A thermoelectric module, 40 x 40 mm, cools a drinking-water tank and gives off about 80 W on its warm side, which this part passes to the air of an 80 mm fan. From the module's centre, two M4 clamping studs stand 35.75 mm to either side at mid-height, and the fan's four M4 screws lie on a 71.5 mm square. A disc thermostat, 17 mm across with M3 screws 24 mm apart, must sense its temperature from beside the fan; a cover 53 mm from the module's warm face leaves 33 mm once the 20 mm fan is in. Ten a year.

Fins that run straight from end to end let me saw the sink from an aluminium extrusion, with only holes to add. It is 90 mm long and 28 mm high, on a 5 mm base that spreads the module's heat and holds the threads.

Eighteen fins, 23 mm high and 1.3 mm thick, give 18 x 2 x 23 x 90 mm = 0.075 m². At an assumed 30 W/m²K, 80 W warms them about 36 K above the air; this is to be tested.

Fourteen fins stand in the middle and two at each edge. Between them a 13 mm lane on each side gives access to the clamping nuts and lets the fan's screws down to the tapped base.

On one side the base runs on for 21 mm without fins. There the thermostat sits flat, clear of the fan. A profile with these lanes has to be found before ordering.

CAD program (build123d, mm):

```python
"""Heat sink."""

from build123d import *

CLEAR = {3: 3.4, 4: 4.5, 5: 5.5, 6: 6.6, 8: 8.4}  # ISO 273 clearance holes
THERMOSTAT_PITCH = 24
SINK_L, SINK_BASE, SINK_H, FIN_T, FIN_PITCH, SINK_LAND = 90, 5, 28, 1.3, 4.4, 21
FINS = [s * (k + 0.5) * FIN_PITCH for s in (1, -1) for k in (*range(7), 9.25, 10.25)]  # with a lane on each side for nuts and screws
SINK_X = max(FINS) + FIN_T / 2
FAN_P = 71.5
LOW = (Align.CENTER, Align.CENTER, Align.MIN)


def corners(size, centre=(0, 0)):
    return [(centre[0] + s * size[0] / 2, centre[1] + t * size[1] / 2) for s in (1, -1) for t in (1, -1)]


def drilled(holes):
    """Holes in the open part, each (mouth, way in, diameter, depth); threads stand at their major diameter."""
    for mouth, way, d, depth in holes:
        with Locations(Plane(mouth, z_dir=way)):
            Cylinder(d / 2, depth, align=LOW, mode=Mode.SUBTRACT)


FAN_SCREWS = corners((FAN_P, FAN_P))
COOLER_BOLTS = [(s * FAN_P / 2, 0) for s in (1, -1)]
SINK_SENSOR = (-SINK_X - SINK_LAND / 2, 0)
SINK_SECTION = [(-SINK_X - SINK_LAND, SINK_BASE), (-SINK_X - SINK_LAND, 0), (SINK_X, 0), *((x + u, v) for x in sorted(FINS, reverse=True) for u, v in
                ((FIN_T / 2, SINK_BASE), (FIN_T / 2, SINK_H), (-FIN_T / 2, SINK_H), (-FIN_T / 2, SINK_BASE)))]
SINK_THREADS = [*(((x, y, 0), (0, 0, 1), 4, SINK_BASE) for x, y in FAN_SCREWS), *(((SINK_SENSOR[0], s * THERMOSTAT_PITCH / 2, 0), (0, 0, 1), 3, SINK_BASE) for s in (1, -1))]

with BuildPart() as sink:
    with BuildSketch(Plane.XZ):
        Polygon(*SINK_SECTION, align=None)
    extrude(amount=SINK_L / 2, both=True)
    drilled([((x, y, 0), (0, 0, 1), CLEAR[4], SINK_BASE) for x, y in COOLER_BOLTS] + SINK_THREADS)

result = sink.part
```
